This part frames the front of a two-bay prize cabinet and is welded in flush. Measure x from the cabinet's centre and z from the floor.

The side walls fold round to the front and end at x ±273.7. The cabinet runs from z 624 to 1338. A vertical partition meets the part from behind at x 0.

Bays are centred at x ±144.7. A player's panel, 258.6 wide over its rear flanges, fills each bay from z 640 to 968. Above it hangs a glazed door, 268 wide, from z 958 to 1320, weighing about 1.4 kg. Each door's upper hinge lug is welded above it, with a foot from z 1321 to 1334. The left door shuts against this part.

A light strip covers z 624 to 640; its 5 mm lead goes through at x 140, z 632. Indoor use, 600 a year.

The side walls already provide the outer jambs, so this part only needs a lintel, a centre post and a sill. I cut all three as one flat piece of 1.2 mm DC01, shaped like a capital I. One laser cut then fixes both bays relative to each other, which three welded strips would not.

Each opening is 258 mm wide and runs from z 640 to 1305, so the panels' bent edges meet the frame. The post is 31.4 mm wide and reaches 5 mm behind the edge of each door. The lintel is 33 mm high: the door covers its lower 15 mm, and the hinge foot fits above. The sill is 16 mm, the height of the light strip, with a 5.5 mm hole for the lead.

The post is limp on its own. It becomes stiff once the partition is welded behind it. The part is powder coated after welding.

The model, in build123d:

```python
"""Cabinet front. Lintel, mullion and sill, welded flush between the jambs."""

import math
from build123d import *

T = 1.2  # cabinet sheet
HALF_W = 290
FRONT = -162
Z_DECK = 624
Z_WAIST = 640
Z_HEADER = 1338
BAY_X = HALF_W / 2 - T / 4
OPENING_HALF = 129
Z_LINTEL = 1305
WAIST_FEED_X, WAIST_LEAD_D = 140, 5
CUT = Mode.SUBTRACT
X, Y, Z = Vector(1, 0, 0), Vector(0, 1, 0), Vector(0, 0, 1)


def across(axis, value):
    """The sketch plane square to an axis: (y, z) for x, (x, z) for y, (x, y) for z."""
    return {"x": Plane.YZ.offset(value), "y": Plane.XZ.offset(-value), "z": Plane.XY.offset(value)}[axis]


def prism(shape, axis, start, end, mode=Mode.ADD):
    """Extrudes a flat sketch from one station on an axis to another."""
    extrude(across(axis, start) * shape, amount=abs(end - start), dir={"x": X, "y": Y, "z": Z}[axis] * math.copysign(1, end - start), mode=mode)


def block(xs, ys, zs, mode=Mode.ADD):
    with Locations((min(xs), min(ys), min(zs))):
        Box(*(max(s) - min(s) for s in (xs, ys, zs)), align=Align.MIN, mode=mode)


def rounds(axis, start, end, d, centres=((0, 0),), mode=Mode.ADD):
    with BuildSketch() as sketch:
        with Locations(*centres):
            Circle(d / 2)
    prism(sketch.sketch, axis, start, end, mode)


def holes(axis, start, end, d, centres=((0, 0),)):
    rounds(axis, start, end, d, centres, CUT)


def pads(axis, start, end, w, h, centres=((0, 0),), r=0, mode=Mode.ADD):
    with BuildSketch() as sketch:
        with Locations(*centres):
            RectangleRounded(w, h, r) if r else Rectangle(w, h)
    prism(sketch.sketch, axis, start, end, mode)


def windows(axis, start, end, w, h, centres=((0, 0),), r=0):
    pads(axis, start, end, w, h, centres, r, CUT)


INNER_FRONT = FRONT + T
JAMB_X = BAY_X + OPENING_HALF

with BuildPart() as part:
    block((-JAMB_X, JAMB_X), (FRONT, INNER_FRONT), (Z_DECK, Z_HEADER))
    windows("y", FRONT, INNER_FRONT, 2 * OPENING_HALF, Z_LINTEL - Z_WAIST, [(x, (Z_LINTEL + Z_WAIST) / 2) for x in (-BAY_X, BAY_X)])
    holes("y", FRONT, INNER_FRONT, WAIST_LEAD_D + 0.5, [(WAIST_FEED_X, (Z_DECK + Z_WAIST) / 2)])

result = part.part
```
